To change a sealing belt, the operator must lift a sprung block 3 mm with one finger and leave it parked, using a part that turns on a 2 mm rivet at the rear face of a steel tongue; the tongue rises from the block through a fixed shelf. With the block down the rivet is 4.1 mm above the shelf, where the part must stay at least 1 mm clear of it, and the block itself can rise no more than 3.5 mm. A belt runs 11.5 mm above the shelf, its rear edge 10.5 mm behind the tongue, and the block's guides stand in a line 3 mm behind the tongue, on which the lifted load of 2 x 9.3 N from springs and 5 N of weight acts; 6,000 a year, half of them on heating blocks that run at up to 300 C.

A cam bent from one strip can do this without a catch. It is a U of 1.5 mm DC01: a short leg on the rivet, a web, and a long leg as the lever.

Turned upright, it stands on the web, whose outside is 7.1 mm from the rivet: 7.1 - 4.1 = 3 mm of lift. The web is 13.5 mm long and crosses the guides' line, so the block hangs without being pulled askew.

One edge of the web lies 2.3 mm off the rivet's line, 7.46 mm from its centre. The block would have to rise 0.36 mm before the tab could fall back, so it stays parked. The other edge, at 3.7 mm, would need 3.9 mm of lift, and the block's 3.5 mm limit stops it.

The lever passes 1.5 mm behind the belt. It reaches 18 mm past the rivet, so the finger needs at most about 24 x 7.1 / 18 = 9.5 N. Lying flat, the tab clears the shelf by 1.1 mm.

The riveted leg swings up below the belt as the tab is turned. Its upper corner, 3 mm past the rivet and 3.7 mm above it, would rise to 11.75 mm above the shelf if it were square, and scrape the belt by 0.25 mm. It is rounded to 3 mm, so it rises to 10.7 mm and passes 0.8 mm below the belt.

On a heating block the lever burns the finger: it is bare steel, and steel joins it to a block at up to 300 C. A sleeve on it would not help, as the hand must then draw the belt from between the hot blocks. So it may be turned only with the heat off and the block below 45 C. The temperature controller goes dark with the heat switch: the operator sets it to 0 C, waits until it reads below 45 C, pulls the plug, and then waits half an hour more. For the controller reads the lower block alone, and the upper one, which carries the tab, cools more slowly: it hangs on springs, while the lower one stands on steel posts. The half hour is an estimate, still to be checked with a thermometer on the upper block. The writer of the instructions for changing a belt is asked to say so, and the shelf's designer is asked for a heat-proof label, 40 x 20 mm, with the hot-surface sign and the limit of 45 C, on the shelf behind the lever.

The part in OpenSCAD (millimetres):

```openscad
// Stop tab.

$fn = 96;

TAB_T = 1.5;
TAB_LOW = 3;
TAB_HIGH = 3.7;
TAB_HEEL = 7.1;
TAB_TOE = 2.3;
TAB_L = 18;
TAB_W = 13.5;
TAB_RIVET_HOLE = 2.1;

heel = -TAB_HEEL;
eps = 0.01;

// The section of the sheet; both bends have an inside radius of TAB_T.
module folded() {
    bends = [2 * TAB_T, TAB_W - 2 * TAB_T];
    difference() {
        hull() {
            for (y = bends) translate([heel + 2 * TAB_T, y]) circle(r = 2 * TAB_T);
            translate([TAB_L - 1, 0]) square([1, TAB_W]);
        }
        hull() {
            for (y = bends) translate([heel + 2 * TAB_T, y]) circle(r = TAB_T);
            translate([TAB_L, TAB_T]) square([1, TAB_W - 2 * TAB_T]);
        }
        // the riveted leg is shorter
        translate([TAB_LOW, -1]) square([TAB_L, TAB_W / 2 + 1]);
    }
}

// The outline seen from the front, with x across and z up.
module side() {
    end = TAB_L - TAB_LOW;
    polygon([
        [heel - eps, -TAB_TOE],
        [heel + 2 * TAB_T + 0.5, -TAB_TOE],
        [-1, -TAB_LOW],
        [end, -TAB_LOW],
        [end, TAB_HIGH],
        [heel - eps, TAB_HIGH]
    ]);
    hull()
        for (z = [0, TAB_HIGH - TAB_LOW])
            translate([end, z]) circle(r = TAB_LOW);
}

difference() {
    intersection() {
        translate([0, 0, -TAB_LOW - 1])
            linear_extrude(TAB_LOW + TAB_HIGH + 2) folded();
        translate([0, TAB_W + eps, 0]) rotate([90, 0, 0])
            linear_extrude(TAB_W + 2 * eps) side();
    }
    translate([0, TAB_T + eps, 0]) rotate([90, 0, 0])
        cylinder(d = TAB_RIVET_HOLE, h = TAB_T + 2 * eps);
    // the riveted leg's upper corner is rounded, to pass below the belt
    translate([0, TAB_T + eps, TAB_HIGH - TAB_LOW]) rotate([90, 0, 0])
        linear_extrude(TAB_T + 2 * eps) difference() {
            square(TAB_LOW + eps);
            circle(r = TAB_LOW);
        }
}
```
